- Job: hold a pool robot's hinged lid shut against springs; one finger opens it, and it snaps shut by itself.
- Datum: rear edge of the fixed cover, at the height of the lid's inner plate. x runs rearward, z up, mm.
- Mounting: on the plate at z 0, by two 3.5 × 9.5 screws from below at (9.8, ±13), through 2.5 mm of plate. Free floor there: x 1.3 to 15.8, y ±19.5.
- Catches under: the cover's edge, which leans forward to x −0.3 there, underside z 30, top z 32.5.
- Finger: reaches up from a well in the cover, x −67 to −17, floor at z 20.
- The opening in lid and cover is 42 wide and ends at x 7.
- Load: 30 N upward on the lid at the latch.
- Wet, chlorinated, sunny; opened after every cleaning. 30,000 a year.

A spring and a pivot would be two more parts to corrode, so the latch is one acetal moulding whose upright arm bends.

The arm is about 2 mm thick and 21 mm wide. Its catch laps the cover's edge by 1.6 mm, with 0.25 mm of play below it, and slopes underneath so that the closing lid pushes it aside. The cover bears on the catch ahead of the arm, so the load bends the catch further in, not out.

The pad reaches 33 mm forward over the finger's well. Lifting it 27 mm ahead of the arm bends the catch free: 1.6 mm takes about 6 N. The finger also pulls the lid up, so the catch bears that pull on top of the 30 N, some 4 mm ahead of the arm. With friction of 0.2 I expect some 20 N at the finger, to be tested.

The mould reaches the catch's top through a 15 mm window in the pad. To carry the pad past that window, the arm widens to 32 mm and thickens to 2.4 mm at the top. Two bosses on the foot take the screws.

The model, in build123d:

```python
"""Latch, drawn in its place in the robot: the brief's datum is at x -45.3, z 246."""

from math import acos, cos, radians, tan
from build123d import *

SMALL = (3.5, 9.5, 2.9, 4, 7)
PILOT = 2
BOSS = 4
DRAFT = 0.6
WALL = 2.5
PLATE_Z = 243.5
LATCH_X, LATCH_HALF, LATCH_SEAT, LATCH_SCREWS = -44, 20, 278.5, [(-35.5, -13), (-35.5, 13)]


def box(x0, x1, y0, y1, r=0):
    """The corners of a rectangle."""
    return [(x0, y0, r), (x1, y0, r), (x1, y1, r), (x0, y1, r)]


def grown(corners, by):
    """Corners (x, y, radius) moved outward: each with its point, the ways in and out, and its new radius."""
    points = [Vector(c[0], c[1]) for c in corners]
    hand = 1 if sum(a.cross(b).Z for a, b in zip(points, points[1:] + points[:1])) > 0 else -1
    out = []
    for k, (p, c) in enumerate(zip(points, corners)):
        a, b = (p - points[k - 1]).normalized(), (points[(k + 1) % len(points)] - p).normalized()
        normal = Vector(a.Y + b.Y, -a.X - b.X) * (hand / (1 + a.dot(b)))
        r = c[2] if len(c) > 2 else 0
        out.append((p + normal * by, a, b, r and max(r + by * (1 if hand * a.cross(b).Z > 0 else -1), 0.2)))
    return out


def outline(corners, z=0, grow=0):
    """A closed line of straights and corner arcs."""
    ends, edges = [], []
    for p, a, b, r in grown(corners, grow):
        half, p = acos(max(-1, min(1, a.dot(b)))) / 2, p + Vector(0, 0, z)
        ends.append((p - a * (r * tan(half)), p + (b - a).normalized() * (r / cos(half) - r), p + b * (r * tan(half)), r) if r else (p, p, p, 0))
    for (start, middle, end, r), following in zip(ends, ends[1:] + ends[:1]):
        edges += ([Edge.make_three_point_arc(start, middle, end)] if r else []) + [Edge.make_line(end, following[0])]
    return Wire(edges)


def between(wires, at=Plane.XY):
    """A solid ruled through outlines."""
    return Solid.make_loft([at.location * w for w in wires], ruled=True)


def prism(corners, z0, z1, draft=DRAFT, at=Plane.XY, grow=0):
    """An extrusion from z0 that narrows toward z1."""
    if not draft:
        return Solid.extrude(Face(at.location * outline(corners, z0, grow)), at.z_dir * (z1 - z0))
    return between([outline(corners, z0, grow), outline(corners, z1, grow - abs(z1 - z0) * tan(radians(draft)))], at)


def across(corners, half, draft=0, grow=0):
    """A side view (x, z) extruded to both sides, with its draft from the middle."""
    if not draft:
        return prism(corners, -half, half, 0, Plane.XZ, grow)
    less = half * tan(radians(draft))
    return between([outline(corners, -half, grow - less), outline(corners, 0, grow), outline(corners, half, grow - less)], Plane.XZ)


def turned(profile, xy=(0, 0), at=Plane.XY):
    """A profile (radius, height) revolved about the z of a plane."""
    return at.location * Pos(*xy) * Solid.revolve(Face(Plane.XZ.location * outline(profile)), 360, Axis.Z)


def peg(d, z0, z1, draft=DRAFT, xy=(0, 0), at=Plane.XY):
    """A round pin or hole, d across at z0, that narrows toward z1."""
    return turned([(0, z0), (d / 2, z0), (d / 2 - abs(z1 - z0) * tan(radians(draft)), z1), (0, z1)], xy, at)


def hole(d, z0, z1, xy=(0, 0), at=Plane.XY, lead=0.4, draft=0.55):
    """A hole with a lead-in at z0, from where it narrows."""
    way = 1 if z1 > z0 else -1
    return turned([(0, z0), (d / 2 + lead, z0), (d / 2, z0 + way * lead), (d / 2 - abs(z1 - z0) * tan(radians(draft)), z1), (0, z1)], xy, at)


def cut(*solids):
    add(list(solids), mode=Mode.SUBTRACT)


LATCH_T, CATCH, CATCH_HALF = 1.7, 3.2, 7
CATCH_Z = LATCH_SEAT - WALL - 0.25
ARM_HALF, SHOULDER_HALF, SHOULDER_T, SHOULDER_Z = 11, 16, 2.4, 265  # the arm widens and thickens toward the pad, to carry it on both sides of the window

base, pad = PLATE_Z + WALL, LATCH_SEAT + 0.5
with BuildPart() as latch:
    add([prism([(LATCH_X + 0.4, -10.5), (LATCH_X + 2.6, -10.5), (LATCH_X + 2.6, -18), (LATCH_X + 13, -18, 3), (LATCH_X + 13, 18, 3), (LATCH_X + 2.6, 18), (LATCH_X + 2.6, 10.5), (LATCH_X + 0.4, 10.5)], base, base + WALL, 0), *[peg(SMALL[BOSS], base + 1, base + 9, 1, xy) for xy in LATCH_SCREWS]])
    stem = [outline(box(LATCH_X + lean, LATCH_X + LATCH_T + 2 * lean, lean - ARM_HALF, ARM_HALF - lean), z) for lean, z in ((0.35, base), (0.15, SHOULDER_Z))]
    add(between([*stem, outline(box(LATCH_X + LATCH_T - SHOULDER_T, LATCH_X + LATCH_T, -SHOULDER_HALF, SHOULDER_HALF), pad + 1)]))
    add(prism(box(-78, LATCH_X + LATCH_T, -LATCH_HALF, LATCH_HALF, 4), pad, pad + 2.3, 4))
    add(across([(LATCH_X + 1, CATCH_Z), (LATCH_X - CATCH, CATCH_Z), (LATCH_X - CATCH + 0.05, CATCH_Z - 0.7), (LATCH_X + 1, CATCH_Z - 7)], CATCH_HALF))
    cut(prism(box(LATCH_X - CATCH - 0.5, LATCH_X + 0.1, -CATCH_HALF - 0.5, CATCH_HALF + 0.5), CATCH_Z, pad + 3, 0))
    cut(*[hole(SMALL[PILOT], base, base + 10, xy) for xy in LATCH_SCREWS])

result = latch.part
```
